A distance sensor sits at the end of a hollow arm, 50 mm wide and 70 mm high, that reaches 316 mm forward from the hood of a packing machine; this piece joins the arm to the hood's 1.5 mm front sheet. Behind the sheet, a welded 6 mm doubler leads a push on the arm to a gusset under the hood's top. With the arm's axis as zero, the sheet's upper edge runs through it, falling outward at 32 degrees, and the sheet below that edge is a band about 73 mm high, measured vertically. The sensor's lead passes the sheet 7 mm inward and 18 mm down, through a grommet with a 19 mm lip standing 2 mm proud; people lean on the arm's tip with 100 N, rooms are wet, and 12 are needed a year.

Leaning on the tip brings 100 x 316 = 32 N m to the joint, too much to put into thin sheet round the arm's edge alone. Only the lower part of the arm faces the sheet, so the joint has to spread sideways and down. Even spread over the plate's 138 mm along the slope, the 1.5 mm sheet alone would bend at 31,600 / (138 x 1.5² / 6) = 610 N/mm², about three times the yield of 304; the 6 mm doubler behind it has to carry the load on to the gusset, and must not be left out.

I use a flat 3 mm plate of 304, laser cut and welded to the arm and the front sheet. It stands 2 mm above the arm and 20 mm inward of it. A lower lobe reaches 72 mm outward and 48 mm down, to gain weld length on the sloping band.

A 26 mm hole clears the grommet's lip by 3.5 mm all round and lies wholly inside the arm's bore, so the lead stays covered. The joint's stiffness is to be tested with the hood.

The part in OpenSCAD (millimetres):

```openscad
// Sensor arm plate.

$fn = 96;

ARM_PORT = [-218, 1334];
GROMMET_ROOM = 26;
ARM_Y = -225;
ARM_Z = 1352;
ARM_PLATE = 3;
CORNER_R = 2;
eps = 0.01;

// Rounds every corner of an outline, inner and outer.
module rounded(r) {
    offset(r = r) offset(delta = -r)
        offset(r = -r) offset(delta = r)
            children();
}

difference() {
    rotate([90, 0, 90])
        linear_extrude(ARM_PLATE)
            rounded(CORNER_R)
                polygon([[-72, -48], [-72, 12], [-28, 12], [-28, 37], [45, 37], [45, -37], [20, -48]]);

    translate([-eps, ARM_PORT[0] - ARM_Y, ARM_PORT[1] - ARM_Z])
        rotate([0, 90, 0])
            cylinder(d = GROMMET_ROOM, h = ARM_PLATE + 2 * eps);
}
```
